On the steering handle of a sheet lifter, this crosspiece ties two rails together and holds the hand valve that grips and releases the sheet.

- Rails: steel tube, 40 mm high and 20 mm wide, with their inner faces 290 mm apart. This part is welded between them.
- Valve: screws into a round steel socket, 24 mm in diameter and 32 mm long. The socket lies midway between the rails, at their mid-height, with its axis parallel to them. A hose fitting screws into its other end, so both ends must be open.
- Load: allow 300 N at the middle, in case somebody lifts or leans on the valve.
- The part may be no higher than the rails.
- Painted after welding; used indoors.
- 200 a year.

The socket sets the height: a 24 mm bore needs metal above and below it. Tube of 40 × 20 × 2 in S235, stood on edge, leaves 7.9 mm of each wall on both sides of the hole and lines up with the rails.

It is sawn square to 290 mm and fits between the rails' flat faces without any shaping. With 300 N at mid-span the bending is 22 N m. The section through the hole still has about 1.9 cm³, so the stress is only 12 N/mm².

The hole is 24.2 mm and goes through both walls. The socket therefore slides in, is held square by two edges 20 mm apart, and stands out 6 mm on each side for its weld.

Once the ends are welded the tube is shut, so a 5 mm hole in the underside lets the hot air out.

CAD program (CadQuery, mm):

```python
"""Rung."""

import cadquery as cq

BOSS_PLAY = 0.2
VENT_D = 5
RAIL_H = 40
RAIL_W = 20
RAIL_WALL = 2
RAIL_R = 3
RAIL_Y = 155
SOCKET_D = 24
RUNG_L = 2 * RAIL_Y - RAIL_W


def rounded_bar(width, height, length, radius):
    return cq.Workplane("XY").box(width, length, height).edges("|Y").fillet(radius)


def tube(width, height, length, wall, radius):
    outer = rounded_bar(width, height, length, radius)
    inner = rounded_bar(width - 2 * wall, height - 2 * wall, length, radius - wall)
    return outer.cut(inner)


socket = cq.Workplane("YZ").circle((SOCKET_D + BOSS_PLAY) / 2).extrude(RAIL_W, both=True)

# weld vent
vent = (
    cq.Workplane("XY", origin=(0, RAIL_H, -RAIL_H / 2))
    .circle(VENT_D / 2)
    .extrude(RAIL_WALL)
)

rung = tube(RAIL_W, RAIL_H, RUNG_L, RAIL_WALL, RAIL_R).cut(socket).cut(vent)

result = rung
```
